We need the left forward body panel of a 90 kg drone, 40 a year. It keeps 100 km/h air, sun and rain off the frames behind it, which stand up to 416 mm apart.

Datum: centre plane, x forward, z up, in mm.

- Outside half width, keel and ridge: 163, −221, 132 at x −600; 207, −284, 200 at x 0; 170, −311, 87 at x 690.
- Neighbours: rear panel at x −585, cowl at 693, right panel on the centre plane.
- Wing root: at y 225, chord 730, thickness 110, set at 3°, trailing edge at x −538, z 43.
- Hatch: x −300 to 450, lower edge from z 148 to 114, bowed up 39.
- Passing through: 14 mm leg spacers at x 170 and 220, y 14 and 84; 14 mm lifting eye at x 15, y 206; 13.8 mm fuel valve at x −190, z −110; 6 mm switches at x −500, z −103 and x 560, z −104.

Water must drain.

A panel 1,278 mm long with a 225 mm draw suits sheet formed over a male tool. At 40 a year that tool needs no press. ASA stands up to sunlight, and a 2 mm wall spans the frames.

The split on the centre plane lets the whole side come off the tool sideways, with no undercut. The wing fairing is part of the panel. Its section shrinks outward, which gives it draft, and a 6 mm outside fillet eases the sheet into the corner. The router trims the fairing open at y 224.8, where the wing begins.

The front, rear and centre edges stop 0.09 mm short of their seams, so neighbouring panels don't ride on each other. The hatch opening is routed from the side. Holes for the spacers and the lifting eye are 15 mm, 1 mm over size, because those parts are located by the frame and not by the skin. Five 6 mm holes beside the keel drain the belly, at x −275, −250, 250, 408 and 435. The frames are bonded to the skin. In the bays from x −585 to −262 and from 420 to 688 their lowest openings lie 22 and 28 mm above it, and water would stand that deep without the holes at −275 and 435. The drone parks 6.8° nose-high, which puts the hole at 408 at the upper end of its bay. Alone it would leave 11 mm of water at the lower end, against the frame at x 236, so the hole at 250 drains that end. The bay behind x −262 lies almost level when parked, as its keel falls forward nearly as steeply as the nose is raised; some 3 mm of water stays at its rear end until the drone flies level. A keel strip 10 mm high lies inside the centre seam and keeps the two sides' water apart, so I've asked the right panel's designer for the same five holes.

The part in CadQuery (millimetres):

```python
"""Left front side."""

import math
import cadquery as cq

SEAM = 0.09  # each skin stops so far short of its parting plane
PLINTH = 5  # a forming body runs so far past its parting plane
HULL_SKIN = 2.0
HULL = [
    (-2470, 18, -84, -20, 678, 16, 30),
    (-2400, 22, -85, -20, 678, 21, 26),
    (-2300, 29, -86, -20, 677, 29, 19),
    (-2220, 34, -87, -20, 672, 34, 11),
    (-2160, 38, -88, -21, 652, 37, 6.5),
    (-2110, 41, -88, -21, 598, 38, 4.4),
    (-2050, 45, -89, -22, 500, 38, 3.4),
    (-1950, 50, -91, -23, 333, 37, 2.8),
    (-1860, 55, -93, -24, 192, 38, 2.5),
    (-1790, 59, -95, -25, 113, 46, 2.3),
    (-1720, 63, -99, -26, 65, 58, 2.5),
    (-1650, 68, -103, -28, 49, 68, 3),
    (-1400, 86, -127, -36, 54, 86, 3),
    (-1000, 123, -176, -46, 84, 123, 3),
    (-600, 163, -221, -46, 132, 163, 3),
    (-250, 195, -260, -40, 182, 195, 3),
    (0, 207, -284, -42, 200, 207, 3),
    (250, 206, -304, -60, 184, 206, 3),
    (500, 191, -315, -89, 137, 191, 3),
    (690, 170, -311, -113, 87, 170, 3),
    (900, 134, -296, -140, 19, 134, 3)]
HULL_ANGLES = (-90, -72, -54, -36, -21, -9, 0, 8, 16, 24, 33, 44, 55, 65, 73, 80, 85, 90)  # points of a section
FIN_BLEND = 75  # height of the fin's root blend
HULL_JOINT = -585  # front and rear sides meet behind the wing, since the router takes 2500
COWL_JOINT = 693
MAIN_HATCH = (-300, 148, 750, -2.6, 39, 12, 10)  # rear, z, length, slope, rise, dip, corner
DRAINS, DRAIN = (-275, -250, 250, 408, 435), (-84, 6)  # x in the belly, close to the frames; angle, diameter
WING = (0, 730, 110)  # rear, front, thickness: NACA 4415
WING_CAMBER = 0.04
WING_EDGE = {1: 0.7, -1: 1.1}  # thickness at the trailing edge, above (1) and below (-1)
WING_ORIGIN, INCIDENCE = (-538, 0, 43), 3
ROOT_Y = 225
FAIRING = [(95, 20), (120, 13), (150, 7), (180, 3), (205, 0.9), (225, 0), (250, -0.7)]  # y, growth of the wing's root into the hull
FAIRING_EDGE, FAIRING_BLEND = 3.5, 6
EYE_X = 558
EYE_Y = 206.3
EYE_COLLAR = 14
LEG_X = 195
LEG_BOLTS = [(dx, y) for dx in (-25, 25) for y in (14, 84)]
SPACER_D = 14
FILLER_AT, FILLER_D = (-190, -18), 13.8  # the fuelling valve on the left side fills and empties the tank
SWITCHES = {"Arming switch": (-500, -18, 6), "Ignition switch": (560, -2, 6)}  # x, angle, bush; under the wing, and at the nose for whoever starts the engine
X, Y, Z = cq.Vector(1, 0, 0), cq.Vector(0, 1, 0), cq.Vector(0, 0, 1)
WING_FRAME = cq.Location(WING_ORIGIN, (0, 1, 0), -INCIDENCE)


def sin(a):
    return math.sin(math.radians(a))


def cos(a):
    return math.cos(math.radians(a))


def steps(a, b, count):
    return [a + (b - a) * k / count for k in range(count + 1)]


def faired(rows, x):
    """The row at x, on smooth curves that never overshoot the given rows."""
    k = min(max(sum(r[0] <= x for r in rows) - 1, 0), len(rows) - 2)

    def rate(i, c):
        p, q = [(rows[j + 1][c] - rows[j][c]) / (rows[j + 1][0] - rows[j][0]) for j in (max(i - 1, 0), min(i, len(rows) - 2))]
        return 2 * p * q / (p + q) if p * q > 0 else 0

    h = rows[k + 1][0] - rows[k][0]
    t = (x - rows[k][0]) / h
    return [(1 - t) ** 2 * ((1 + 2 * t) * rows[k][c] + t * h * rate(k, c)) + t * t * ((3 - 2 * t) * rows[k + 1][c] + (t - 1) * h * rate(k + 1, c)) for c in range(1, len(rows[0]))]


def inset(surface, axis, u, v, depth):
    """The point at v of the section u, moved in its plane to lie depth under the surface."""
    inward = axis.cross(surface(u, v + 1e-3) - surface(u, v - 1e-3)).normalized()
    slope = (surface(u + 0.5, v) - surface(u - 0.5, v)).dot(inward)
    return surface(u, v) + inward * (depth * math.hypot(1, slope))


def curve(point, values):
    """A spline through point(v) for the given values."""
    ways = [(point(v + 2e-3) - point(v - 2e-3)) * (1 / 4e-3) for v in (values[0], values[-1])]
    return cq.Edge.makeSpline([point(v) for v in values], tangents=ways, parameters=list(values), scale=False)


def hull_point(x, a):
    """The hull's outside at x; a runs from the keel (-90) over the left side to the ridge (90), and on down the right side."""
    half, keel, mid, ridge, fin, full = faired(HULL, x)
    if sin(a) <= 0:
        y, z = half * math.sqrt(max(1 + sin(a) ** 3, 0)), mid + (mid - keel) * sin(a)
    else:
        rise = (mid - keel) * sin(a) + (ridge + keel - 2 * mid) * sin(a) ** 2
        y, z = (fin + (half - fin) / (1 + (rise / FIN_BLEND) ** 3)) * math.sqrt(max(1 - (rise / (ridge - mid)) ** full, 0)), mid + rise
    return cq.Vector(x, math.copysign(y, cos(a)), z)


def hull_normal(x, a):
    return (hull_point(x, a + 0.01) - hull_point(x, a - 0.01)).cross(hull_point(x + 0.5, a) - hull_point(x - 0.5, a)).normalized()


def hull_section(x, depth):
    """The left side at x, closed by splayed legs that reach past the parting plane."""
    side = curve(lambda a: inset(hull_point, X, x, a, depth), HULL_ANGLES)
    keel, ridge = side.startPoint(), side.endPoint()
    top = cq.Vector(x, -PLINTH, ridge.z + 0.15 * (PLINTH + ridge.y))
    bottom = cq.Vector(x, -PLINTH, keel.z - 0.15 * (PLINTH + keel.y))
    return cq.Wire.assembleEdges([
        side,
        cq.Edge.makeLine(ridge, top),
        cq.Edge.makeLine(top, bottom),
        cq.Edge.makeLine(bottom, keel)])


def hull_body(depth):
    """The left half of the hull ahead of its joint, with the wing's root fairing."""
    stations = steps(HULL_JOINT - 48, COWL_JOINT + 48, 28)
    body = (
        cq.Workplane(obj=cq.Solid.makeLoft([hull_section(x, depth) for x in stations]))
        .union(cq.Workplane(obj=fairing_body(depth)))
        .cut(cq.Workplane("XY").box(2000, 100, 2000, centered=(True, False, True)).translate((0, ROOT_Y + 4, 0)))
    )
    flank = max(body.faces("%BSPLINE").vals(), key=lambda f: f.Area())
    return body.newObject(flank.innerWires()[0].Edges()).fillet(FAIRING_BLEND + depth)


def foil_point(y, t, rear, front, thick, edge):
    """The wing's outside at y; t runs from the trailing edge below (-1) round the nose (0) to the trailing edge above (1)."""
    u, side = t * t, 1 if t > 0 else -1
    half = 5 * thick * (0.2969 * abs(t) - 0.126 * u - 0.3516 * u ** 2 + 0.2843 * u ** 3 - 0.1036 * u ** 4) + edge[side] * u
    return cq.Vector(front - u * (front - rear), y, WING_CAMBER * (front - rear) * 4 * u * (1 - u) * (1.3 - 0.6 * u) + side * half)


def fairing_point(y, t):
    grow, = faired(FAIRING, y)
    rear, front, thick = WING
    blunt = {1: FAIRING_EDGE, -1: FAIRING_EDGE}
    return inset(lambda u, v: foil_point(u * 0 + y, v, rear - 1.5 * grow + FAIRING_EDGE, front, thick, blunt), Y * -1, y, t, -grow)


def fairing_body(depth):
    def section(y):
        side = curve(lambda t: inset(fairing_point, Y * -1, y, t, depth), steps(-1, 1, 20))
        a, b = side.endPoint(), side.startPoint()
        reach = 0.56 * (a - b).Length
        return cq.Wire.assembleEdges([side, cq.Edge.makeBezier([a, a + side.tangentAt(1) * reach, b - side.tangentAt(0) * reach, b])])

    return cq.Solid.makeLoft([section(y) for y in steps(FAIRING[0][0], FAIRING[-1][0], 5)]).moved(WING_FRAME)


def hatch_opening(rear, z, length, slope, rise, dip, corner):
    """The opening as seen from the side, cut right across the hull."""
    # the sill is an arch, which is cut off level where it dips at its ends
    below_sill = (
        cq.Workplane("XZ")
        .moveTo(0, -dip)
        .threePointArc((length / 2, rise), (length, -dip))
        .close()
        .extrude(300, both=True)
    )
    return (
        cq.Workplane("XZ")
        .rect(length, 130, centered=False)
        .extrude(300, both=True)
        .edges("|Y and <Z")
        .fillet(corner)
        .cut(below_sill)
        .rotate((0, 0, 0), (0, -1, 0), slope)
        .translate((rear, 0, z))
    )


def side_holes():
    """What is drilled in the side: place, direction, diameter."""
    rear, front, thick = WING
    eye_z = foil_point(ROOT_Y, math.sqrt((front - EYE_X) / (front - rear)), rear, front, thick, WING_EDGE).z + 1
    eye = cq.Vector(*(WING_FRAME * cq.Location((EYE_X, EYE_Y, eye_z))).toTuple()[0])
    keel = faired(HULL, LEG_X)[1]
    spacers = [(cq.Vector(LEG_X + dx, y, keel + y * y / 500), Z, SPACER_D + 1) for dx, y in LEG_BOLTS]
    square_to_hull = [
        (*FILLER_AT, FILLER_D + 0.2),
        *((x, *DRAIN) for x in DRAINS),
        *((x, angle, bush + 0.2) for x, angle, bush in SWITCHES.values())]
    return [
        (eye, cq.Vector(-sin(INCIDENCE), 0, cos(INCIDENCE)), EYE_COLLAR + 1),
        *spacers,
        *((hull_point(x, a), hull_normal(x, a), d) for x, a, d in square_to_hull)]


rear, nose = HULL_JOINT + SEAM, COWL_JOINT - SEAM
side = (
    hull_body(0)
    .intersect(
        cq.Workplane("XY")
        .box(nose - rear, ROOT_Y - 0.2 - SEAM, 2000)
        .translate(((rear + nose) / 2, (SEAM + ROOT_Y - 0.2) / 2, 0))
    )
    .cut(hull_body(HULL_SKIN))
    .cut(hatch_opening(*MAIN_HATCH))
)
for place, out, d in side_holes():
    side = side.cut(cq.Workplane(obj=cq.Solid.makeCylinder(d / 2, 24, place - out * 12, out)))

result = side
```
